The right wing of our drone ends 840 mm from the centre plane and needs a tip that carries a lamp. The span allows it to reach 1,125 mm. Measure y aft from a line 3 mm ahead of the leading edge at the wing's end, and z up from the floor.

At 840 the wing's chord runs from y 3, z 166 to y 231, z 164. The section there is a NACA four-digit aerofoil, 12% thick, with 2.5% camber at 40% of the chord and a trailing edge 1.2 mm thick. Two spar tubes stand out of the wing to 852 mm: 22 across at y 48, z 170.5, and 8 across at y 146, z 170. A separate clear lens forms the leading edge outboard of 873 and forward of y 20. Behind it a 20 x 9 lamp board is glued on, centred at 887 outboard, z 168, with two 1.2 mm leads from inside the wing.

In level flight the tip carries about 5 N of air load, and it will get knocks on the ground. The black skin reaches 60 °C. Make 24 a year.

A swept, upturned tip has no flat face except its joint and the lens's seat, so it is powder-printed in PA12 and painted. It reaches 1,005 mm. The leading edge curves back until the chord almost vanishes, and the tip rises by about 8 mm.

The load is small, so the skin is 0.85 mm, with one 1 mm rib at 915 mm. Roughly the last 14 mm are solid, because knocks land there. The section is still about 12 mm thick where the solid part begins, so it could be hollowed further; it thins to about 2 mm at the very end.

At the joint a 1.6 mm rib gives a face for glue. Collars take the ends of both spars, 12.5 mm deep, and line the tip up while the bond sets.

The lens's corner is cut out square, with a wall 1.5 mm thick behind it. That wall is the lamp board's seat, and a 4.5 x 7 mm hole in it passes the leads.

The model, in CadQuery:

```python
"""Starboard wing tip."""

import math
import cadquery as cq

GLUE = 0.2  # play across a bonded seat
WING = [(150, -5, 242, 167, 164), (840, 3, 231, 166, 164)]
TIP = [
    WING[1],
    (872, 4, 232, 166, 164),
    (900, 8, 234, 167, 165),
    (922, 17, 238, 168, 166),
    (943, 36, 243, 170, 168),
    (960, 63, 248, 172, 170),
    (975, 100, 252, 173, 171),
    (987, 140, 255, 174, 172),
    (996, 180, 258, 174, 173),
    (1002, 215, 259, 174, 174),
    (1005, 242, 258, 174, 174),
]
ROOT_X, TIP_X = WING[0][0], WING[1][0]
WING_THICK, WING_CAMBER, CAMBER_AT = 0.12, 0.025, 0.4  # of the chord
EDGE = 1.2  # thickness of the trailing edges
TIP_SKIN = 0.85
RIB = 1
END_RIB = 1.6
COLLAR_WALL = 1.2
LENS_X, LENS_Y = 873, 20
SPAR_Y = 48
SPAR_Z = 170.5
SPAR_D = 22
SPAR_LENGTH = 700
PIN_Y = 146
PIN_Z = 170
THIN_SPAR_D = 8
PIN_FLANGE = 2
LAMP_AT = (887, 168)


def block(x0, x1, y0, y1, z0, z1):
    return cq.Workplane(origin=(x0, y0, z0)).box(x1 - x0, y1 - y0, z1 - z0, centered=False)


def pad(plane, width, height, radius, depth):
    """A rounded rectangle about the plane's origin, drawn out along its normal."""
    outline = cq.Sketch().rect(width, height).vertices().fillet(radius)
    return cq.Workplane(plane).placeSketch(outline).extrude(depth)


def batten(knots, rows):
    """A spline sprung through rows of sizes: gives the row at any place between the knots."""
    columns = range(len(rows[0]))
    bends = [[0.0 for _ in columns] for _ in rows]
    for _ in range(30):
        for k in range(1, len(rows) - 1):
            a, b = knots[k] - knots[k - 1], knots[k + 1] - knots[k]
            for i in columns:
                turn = (rows[k + 1][i] - rows[k][i]) / b - (rows[k][i] - rows[k - 1][i]) / a
                bends[k][i] = (6 * turn - a * bends[k - 1][i] - b * bends[k + 1][i]) / (2 * (a + b))

    def row(t):
        k = max(1, min(sum(knot <= t for knot in knots), len(knots) - 1))
        step = knots[k] - knots[k - 1]
        a, b = (knots[k] - t) / step, (t - knots[k - 1]) / step
        return [a * rows[k - 1][i] + b * rows[k][i] + ((a**3 - a) * bends[k - 1][i] + (b**3 - b) * bends[k][i]) * step**2 / 6 for i in columns]

    return row


def evenly(rows, count, share=1.0):
    """Rows at even steps along their first two sizes, over a share of the whole length."""
    knots = [0]
    for a, b in zip(rows, rows[1:]):
        knots.append(knots[-1] + math.dist(a[:2], b[:2]))
    row = batten(knots, rows)
    return [row(knots[-1] * share * k / count) for k in range(count + 1)]


def aerofoil(row, thick, camber, inset=0.0, edge=EDGE, count=11):
    """Points of a NACA four-digit section, from the trailing edge over the top, round the nose and back."""
    x, nose_y, tail_y, nose_z, tail_z = row
    chord = tail_y - nose_y

    def half(u):
        return 5 * thick * chord * (0.2969 * math.sqrt(u) - 0.126 * u - 0.3516 * u**2 + 0.2843 * u**3 - 0.1036 * u**4) + edge / 2 * u

    def point(s):
        u = s * s
        bow = 1 - ((u - CAMBER_AT) / (CAMBER_AT if u < CAMBER_AT else 1 - CAMBER_AT)) ** 2
        return cq.Vector(x, nose_y + u * chord, nose_z + (tail_z - nose_z) * u + camber * chord * bow + math.copysign(half(u), s))

    end = max(k / 2000 for k in range(2001) if half(k / 2000) > inset + 0.5) if inset else 1
    places = [math.sqrt(end) * k / count for k in range(count, -count - 1, -1)]
    return [point(s) + cq.Vector(1, 0, 0).cross(point(s - 1e-4) - point(s + 1e-4)).normalized() * inset for s in places]


def loop(points):
    return cq.Wire.assembleEdges([cq.Edge.makeSpline(points, parameters=list(range(len(points)))), cq.Edge.makeLine(points[-1], points[0])])


def wing_tip(inset=0.0):
    sections = [loop(aerofoil(row, WING_THICK, WING_CAMBER, inset)) for row in evenly(TIP, 26, 0.75 if inset else 1)]
    return cq.Workplane(obj=cq.Solid.makeLoft(sections)).translate((-inset, 0, 0))


def rib(x0, x1, holes):
    """A rib with its lightening holes, each (y, z, length, height)."""
    plate = block(x0, x1, -50, 800, -50, 250)
    for y, z, long, high in holes:
        plane = cq.Plane(origin=(x0 - 1, y, z), xDir=(0, 1, 0), normal=(1, 0, 0))
        plate = plate.cut(pad(plane, long, high, min(long, high) / 2 - 0.5, x1 - x0 + 2))
    return plate


WING_SPARS = [(SPAR_Y, SPAR_Z, SPAR_D), (PIN_Y, PIN_Z, THIN_SPAR_D)]
NOSE_HOLE = (21, 168.5, 16, 11)
MID_HOLE = (99, 171, 70, 14)


def spar_rods(x0, x1, play):
    """Rods along the spars, wider than them by the play."""
    rods = cq.Workplane("YZ", origin=(x0, 0, 0))
    for y, z, d in WING_SPARS:
        rods = rods.moveTo(y, z).circle((d + play) / 2)
    return rods.extrude(x1 - x0)


spar_end = ROOT_X + PIN_FLANGE + SPAR_LENGTH + 0.5

kept = (
    rib(TIP_X - 2, TIP_X + END_RIB, [NOSE_HOLE, MID_HOLE, (161, 169.5, 12, 8)])
    .add(spar_rods(TIP_X - 2, spar_end + 1.5, GLUE + 2 * COLLAR_WALL))
    .add(block(LENS_X - 1.5, 1100, -50, LENS_Y + 1.5, 100, 250))
    .add(rib(915, 915 + RIB, [(110, 173, 110, 11)]))
)
hollow = wing_tip(TIP_SKIN).cut(kept, clean=False).solids()

lead_plane = cq.Plane(origin=(LAMP_AT[0] - 7, LENS_Y - 1, LAMP_AT[1]), xDir=(1, 0, 0), normal=(0, 1, 0))

port = (
    wing_tip()
    .cut(hollow)
    .cut(spar_rods(TIP_X - 1, spar_end, GLUE))
    .cut(block(LENS_X, 1100, -50, LENS_Y, 100, 250))
    .cut(pad(lead_plane, 4.5, 7, 2, 4))  # the lamp's lead
)

result = port.mirror("YZ")
```
